Each robot uses this link twice, once to drive the elbow and once to keep the tool level, so 3,000 are needed a year. It joins two pins 130 mm apart. One is an M3 screw clamped to it; the other turns in a flanged ball bearing, 7 mm outside, which enters from opposite faces in the two places. As the elbow drive it runs parallel to an arm plate in the same layer, also 130 mm between axes, whose shoulder end has a 16 mm radius. The link's clamped pin rides on a 40 mm crank about that shoulder, at 18.5° to 158.5° from the arm. The crank's bearing holds that pin 7.5 mm to one side of the link's mid-plane. The link must never touch the plate. A stalled servo loads it with 85 N.

The shape is decided with the crank at 158.5°. Its pin is then only 40 × sin 158.5° = 14.7 mm to the side of the arm's centreline, and the link has to pass a shoulder end of 16 mm radius. A straight link would run into it. So this one steps aside near its clamped end, until its inner edge is 6.3 mm outside the line of the pins, and passes more than 4 mm clear.

The step costs bending. The link is about 6.2 × 2 mm there and its middle is 9.4 mm off the line, so 85 N gives 85 × 9.4 / 12.8 + 85 / 12.4 = 69 MPa. The crank's bearing, 7.5 mm to one side, bends the link flatwise as well. There its section is only 6.2 × 2² / 6 = 4.13 mm³, so this adds up to 85 × 7.5 / 4.13 = 154 MPa, less whatever the bearings take by holding the pins square. That makes up to 223 MPa in all when the link pulls. 6061-T6 yields at about 240 MPa.

When it pushes, the link bows flatwise too. With pins free to tilt it would buckle at π² × 69,000 × 4.13 / 130² = 166 N, so 85 N raises the 154 MPa by 1 / sin(180° × √(85 / 166)) = 1.28 times, to 197 MPa, and the whole to 266 MPa. That is past yield unless the bearings take at least a seventh of the flatwise bending. They do: free pins would tilt by 85 × 7.5 × 130 / (3 × 69,000 × 4.13) = 0.097 rad, over 5°, and a ball bearing gives less than 1° before it holds. So the link bears a stall, but with little in hand, and only with its pins held by sound bearings.

It is laser-cut, with a 3.2 mm hole at one end. The other has a seat reamed to 6.99 mm, with a lead-in on both faces, so one piece suits both places.

CAD program (FreeCAD, mm):

```python
"""Dog-leg rod. The elbow's drive rod and the rear levelling rod."""

import math
import FreeCAD as App
import Part
from FreeCAD import Vector

T = 2.0
CORNER_R = 1.5
CLEAR = {2: 2.2, 3: 3.2, 4: 4.4}
LEAD_IN = 0.3
F683 = dict(bore=3, outside=7, width=3, inner=4.3, flange=8.1, lip=0.8, corner=0.1)
PRESS = 0.01  # seats are reamed this much under the bearing (N7)
SEAT3 = F683["outside"] - PRESS
UPPER_ARM = 130
EYE_R = 5.5
DOG_LEG_OUTLINE = [(0, 0, EYE_R), (5, -5.2), (24, -12.5), (34, -12.5), (UPPER_ARM, 0, EYE_R), (121, 1.2), (35, -6.3), (25, -6.3), (7, 0.6)]


def reach(origin, angle, point):
    """A point of a link that lies at origin, turned by angle."""
    c, s = math.cos(math.radians(angle)), math.sin(math.radians(angle))
    return Vector(origin[0] + point[0] * c - point[1] * s, origin[1] + point[0] * s + point[1] * c, 0)


def outline(nodes):
    """A face drawn counter-clockwise through corners (x, y) and tangent round the ends (x, y, radius)."""
    ring = [(*node, 0)[:3] for node in nodes]
    sides = []
    for a, b in zip(ring, ring[1:] + ring[:1]):
        heading = math.atan2(b[1] - a[1], b[0] - a[0]) + math.asin((a[2] - b[2]) / math.dist(a[:2], b[:2]))
        sides.append(math.degrees(heading) - 90)
    edges = []
    for k, (a, b) in enumerate(zip(ring, ring[1:] + ring[:1])):
        start = reach(a, sides[k], (a[2], 0))
        if a[2]:
            sweep = (sides[k] - sides[k - 1]) % 360
            middle = reach(a, sides[k - 1] + sweep / 2, (a[2], 0))
            edges.append(Part.Arc(reach(a, sides[k - 1], (a[2], 0)), middle, start).toShape())
        edges.append(Part.LineSegment(start, reach(b, sides[k], (b[2], 0))).toShape())
    return Part.Face(Part.Wire(edges))


def link(nodes, corner=CORNER_R):
    """The outline as a sheet part, with its corners rounded."""
    sheet = outline(nodes).extrude(Vector(0, 0, T))
    corners = [Vector(*node, T / 2) for node in nodes if len(node) == 2]
    return sheet.makeFillet(corner, [e for e in sheet.Edges if any(e.CenterOfMass.distanceToPoint(c) < 0.01 for c in corners)])


def hole(x, y, d):
    """Through hole, square to the sheet."""
    return Part.makeCylinder(d / 2, T + 2, Vector(x, y, -1))


def seat(x, y, d):
    """Reamed bearing seat, with a lead-in on both faces."""
    r = d / 2
    profile = [(0, 0), (r + LEAD_IN, 0), (r, LEAD_IN), (r, T - LEAD_IN), (r + LEAD_IN, T), (0, T), (0, 0)]
    face = Part.Face(Part.makePolygon([Vector(x + px, y, pz) for px, pz in profile]))
    return face.revolve(Vector(x, y, 0), Vector(0, 0, 1), 360)


rod = link(DOG_LEG_OUTLINE)
rod = rod.cut(hole(0, 0, CLEAR[3]))
rod = rod.cut(seat(UPPER_ARM, 0, SEAT3))

result = rod
Part.show(result)
```
